Live switchgear fills a furnace's control column, and its open left side needs a cover that comes off only with a tool and lets cooling air in low down. The opening is 424 mm wide between two 28 mm steel lips and runs from the deck up to a top plate 1,156 mm above it; M4 threads in the lips lie 225 mm either side of the centreline, at 41, 311, 581, 851 and 1,121 mm above the deck. A fan high in the column's rear draws the air through an annulus of 83 cm², no finger may reach inside, and the cover needs an earth connection of its own; the furnace works indoors, and 60 covers are made a year.

A large flat panel that one person lifts off should be light, so this is 1.5 mm DC01 sheet, laser-cut, folded and powder coated. It measures 472 x 1,151 mm and overlaps both lips.

Screws every 270 mm hold the long edges. The short edges have a screw only at each end, 450 mm apart, so they are folded in 16 mm to stiffen them. These folds are 420 mm long and pass between the lips with 2 mm to spare at each end. The upper one sits 1 mm under the top plate.

Air enters through 58 slots of 42 x 4 mm in two rows, centred 110 and 170 mm above the deck. Together they open 95 cm², more than the fan's annulus, and a 4 mm slot keeps fingers out.

The screw holes are 5.5 mm for M4, which takes up the scatter of a folded and welded shell. A 5 mm hole near the foot takes the earth stud.

The model, in CadQuery:

```python
"""Side cover. Service cover with its top and bottom edges folded in, and the cabinet's air inlet"""

import cadquery as cq

DEPTH = 480
HALF = DEPTH / 2
DECK_Z, TOP_Z = 133, 1295
THIN = 1.5
BEND_R = 2
WIDE = {3: 4, 4: 5.5, 5: 6.5, 6: 8, 8: 10}  # across bends and welds
BOTH = (-1, 1)
COLUMN_H = TOP_Z - DECK_Z
COLUMN_LIP, COLUMN_TOP_T = 28, 6
SIDE_SCREWS = [(s * (HALF - 15), 41 + 270 * k) for s in BOTH for k in range(5)]  # y, z
SIDE_VENTS, SIDE_VENT_Z, SIDE_EARTH_AT = 29, (110, 170), (80, 50)
VENT_SLOT = (42, 4)
VENT_STEP = 9


def spaced(count, pitch):
    return [pitch * (k - (count - 1) / 2) for k in range(count)]


low, high, edge, flange = 4, COLUMN_H - COLUMN_TOP_T - 1, HALF - 4, HALF - COLUMN_LIP - 2

inside = (
    cq.Workplane("XY", origin=(THIN, 0, low + THIN))
    .box(16, 2 * edge, high - low - 2 * THIN, centered=(False, True, False))
    .edges("|Y and <X")
    .fillet(BEND_R)
)
notches = [(s * (flange + edge) / 2, z) for s in BOTH for z in (low + 2.5, high - 2.5)]
vents = [(y, z) for y in spaced(SIDE_VENTS, VENT_STEP) for z in SIDE_VENT_Z]

result = (
    cq.Workplane("XY", origin=(0, 0, low))
    .box(16, 2 * edge, high - low, centered=(False, True, False))
    .edges("|Y and <X")
    .fillet(BEND_R + THIN)
    .cut(inside)
    .copyWorkplane(cq.Workplane("YZ"))
    .pushPoints(notches)
    .rect(edge - flange, 5)
    .cutBlind(16)
    .copyWorkplane(cq.Workplane("YZ"))
    .pushPoints(SIDE_SCREWS)
    .circle(WIDE[4] / 2)
    .cutBlind(THIN)
    .copyWorkplane(cq.Workplane("YZ"))
    .pushPoints([SIDE_EARTH_AT])
    .circle(5 / 2)
    .cutBlind(THIN)
    .copyWorkplane(cq.Workplane("YZ"))
    .pushPoints(vents)
    .slot2D(*VENT_SLOT, angle=90)
    .cutBlind(THIN)
)
```
